Two of these hold the sliding water tank of a robot cleaner, so 200,000 are needed a year; each should click as the tank goes home, draw it against its stops and let go by hand, the pair at 10 to 20 N. The part mounts under the robot's flat belly at a boss, which is the datum, and the belly ends 10 mm behind it; the tank's stud moves straight forward to its place, where it is 7 wide at 24 mm behind the boss, narrows forward to 2 over the last 5.5 mm, and narrows rearward at 40° a side. Moulding draft takes 0.03 off each side of the stud at the belly's level. The boss takes a 2.2 mm tapping screw, and 5 mm behind it the belly has a 2.2 mm hole, 1.5 deep. A mop plate passes 3.7 mm below the belly, but its nose rises to 0.3 mm below it from 8 mm inboard of the boss, and its posts pass 9.4 mm outboard; everything gets wet, and the tank's valve pushes back with 1.1 N.

There is little height but room to the sides, so the spring lies flat: a fork 1.6 thick whose two prongs bend sideways. It reaches 6.5 mm to each side, which clears the mop plate's nose by 1.5. Acetal stands water and repeated bending, and a flat shape needs only a simple mould.

Each prong is 2.8 wide and bends over about 17.2 mm. The stud spreads it by 0.67, which takes 3.2 N and strains it by 3 x 2.8 x 0.67 / (2 x 17.2²) = 0.95%. Against the 40° faces, four prongs give 4 x 3.2 x tan 40° = 11 N, or about 16 N with friction.

At home the lips still press on the stud's rear slopes with about 0.36 of bend, or 1.7 N a prong. Without friction that would pull the tank forward with 4 x 1.7 x tan 40° = 5.7 N, and a friction of 0.2 on the slopes leaves 3.7 N against the valve's 1.1. Lips 0.3 mm farther from the boss would keep only 0.11 of bend and pull with 1.1 N, no more than the valve's push. That bend would also be gone with fork and stud 0.13 mm out of place, and the peg's play in its hole alone is 0.1 either way. With the same error this fork still pulls with 2.6 N, and with 1.3 N once acetal that stays bent for months has lost about half its force. One screw holds the fork, and a 2 mm peg 5 mm behind it keeps it from turning.

The model, in CadQuery:

```python
"""Tank catch. A flat fork; its two prongs close behind the tank's stud and draw it against its stops."""

from math import radians, tan
import cadquery as cq

SMALL_SCREW = dict(d=2.2, length=6.5, head=4.2, high=1.83, pilot=1.8, clear=2.6, boss=4.6)
CATCH_Y = 56
CATCH_T = 1.6
CATCH_BITE = 0.7
PRONG_W = 2.8
STUD_Y = 80
STUD_W = 7


def slope(angle):
    return tan(radians(angle))


gap, lip, y = STUD_W / 2 + 0.15, STUD_W / 2 - CATCH_BITE, STUD_Y - CATCH_Y - 0.65  # so the stud at home still bends each prong by 0.36
crest = y + (gap - lip) / slope(40)
half = [(4, -4), (4, 2), (gap + PRONG_W, 6), (gap + PRONG_W, y + 5.5), (gap + 1, y + 5.5), (lip, crest + 0.6), (lip, crest), (gap, y), (gap, 7.5)]

catch = (
    cq.Workplane("XY", origin=(0, 0, -CATCH_T))
    .polyline(half + [(-px, py) for px, py in half[::-1]])
    .close()
    .extrude(CATCH_T)
)
catch = catch.edges("|Z").edges("<Y").fillet(1)
catch = (
    catch.edges("|Z")
    .edges(cq.selectors.BoxSelector((-gap - 0.5, 7, -CATCH_T), (gap + 0.5, 8, 0)))
    .fillet(1.5)
)
catch = catch.faces(">Z").workplane(origin=(0, 0, 0)).hole(SMALL_SCREW["clear"])
catch = catch.union(cq.Workplane("XY").center(0, 5).circle(1).extrude(1.2))

result = catch
```
